- Presses a servo's circuit board against its seat and keeps the live parts on its lower side off the cover.
- Datum: the cover's inside floor, on the centre line.
- The board's underside lies 4.0 mm above the floor; power transistors there stand 0.8 mm proud.
- Motor wires, 0.55 mm thick, pass along the floor on both sides, at least 2.4 mm from the centre line.
- It must stay on the cover while the cover is fitted from below.
- Vibration; the transistors get warm.
- One for each servo, 50,000 a year.

A soft block can push on uneven parts without overloading one of them, so this is a piece of self-adhesive foam. It sticks to the cover before closing and insulates by itself.

The thickness is 4.0 mm, equal to the gap under the bare board. Only the transistors squeeze it, by 0.8 mm or a fifth, which holds the board against vibration with a light force.

In plan it is 4 × 4 mm. Its edges lie 2.0 mm from the centre line and stay clear of the wires on both sides. A plain square with 0.5 mm corners can be cut from sheet on a simple steel-rule die.

The part in CadQuery (millimetres):

```python
"""Insulating pad."""

import cadquery as cq

PAD_LENGTH = 4.0
PAD_WIDTH = 4.0
PAD_THICK = 4.0
PAD_R = 0.5

result = (
    cq.Workplane("XY")
    .rect(PAD_LENGTH, PAD_WIDTH)
    .extrude(PAD_THICK)
    .edges("|Z")
    .fillet(PAD_R)
)
```
